In a sealed limit switch, each of four fixed contacts needs a terminal that joins it to the user's wire and carries 10 A; that makes 800,000 a year. Measured from the axis of the M3.5 wire screw at the top face of a plastic case, the contact is a silver rivet with a 1.5 mm shank, 6.9 mm down, whose seat faces away from the screw at 5.55 mm from its axis; the case leaves a strip 7 mm wide for the terminal, a 4.6 mm well under the screw, and a floor 2.5 mm thick with its underside 12.7 mm down and free space below. The terminal must neither turn when the screw is tightened nor lift when the wire is pulled, at up to 70 C.

One strip of brass, 0.8 mm thick and bent once, can hold both screw and contact. C260 conducts well enough, and is ductile enough to draw a collar and bend to an inside radius of 0.8 mm in a progressive die.

The plate alone would give the screw 0.8 / 0.6 = 1.3 threads. A drawn collar, 4.3 mm across, goes down into the well and makes the thread 1.7 mm long, nearly three turns. The plate is 6.6 mm square, so the case can hold it by its sides against the screw's torque.

The leg is 4 mm wide. At the rivet's hole (4 - 1.5) x 0.8 = 2.0 mm2 of brass is left, which carries 10 A at 5 A/mm2. The leg runs on past the contact and through the floor, where its end is staked out to 5 mm. That ties the terminal down without another part, and supports the leg on both sides of the contact.

The model, in build123d:

```python
"""Terminal. Its leg passes through the case's floor, and is staked wider under it.
Drawn upside down: the origin is on the screw's axis at the case's top face, and +Z runs down into the case."""

from build123d import *

SEAT_Z = 9.3
AXIS_Z = 15.1
CASE_TOP = 6.9
CASE_Z = SEAT_Z - AXIS_Z
CONTACT_GAP = 0.7
FIXED_H = 0.7
MOVING_H = 0.5
RIVET_D = 1.5
BRIDGE_T = 0.6
TERMINAL_X, TERMINAL_W, TERMINAL_T, LEG_W, COLLAR_H, STAKE_W, STAKE_H = 7.4, 6.6, 0.8, 4, 0.9, 5, 0.8
LEG_X, LEG_H = CONTACT_GAP / 2 + BRIDGE_T / 2 + MOVING_H + FIXED_H, CASE_TOP - CASE_Z
UP = (Align.CENTER, Align.CENTER, Align.MIN)


def make_terminal_blank(leg_h):
    y = TERMINAL_X - LEG_X
    with BuildPart() as terminal:
        with BuildSketch(Plane.YZ):
            with BuildLine():
                FilletPolyline((0, 0), (y, 0), (y, leg_h), radius=2 * TERMINAL_T)
                offset(amount=TERMINAL_T, side=Side.LEFT)
            make_face()
        extrude(amount=LEG_W / 2, both=True)
        with BuildSketch():
            RectangleRounded(TERMINAL_W, TERMINAL_W, 0.5)
        extrude(amount=TERMINAL_T)
        Cylinder((3.5 + TERMINAL_T) / 2, TERMINAL_T + COLLAR_H, align=UP)
        Hole(3.5 / 2)
        with Locations(Plane.XZ.offset(-y)), Locations((0, CASE_TOP)):
            Hole(RIVET_D / 2, 1)
    return terminal.part


with BuildPart() as terminal:
    add(make_terminal_blank(LEG_H))
    with Locations((0, TERMINAL_X - LEG_X - TERMINAL_T / 2, LEG_H)):
        Box(STAKE_W, TERMINAL_T, STAKE_H, align=UP)

result = terminal.part
```
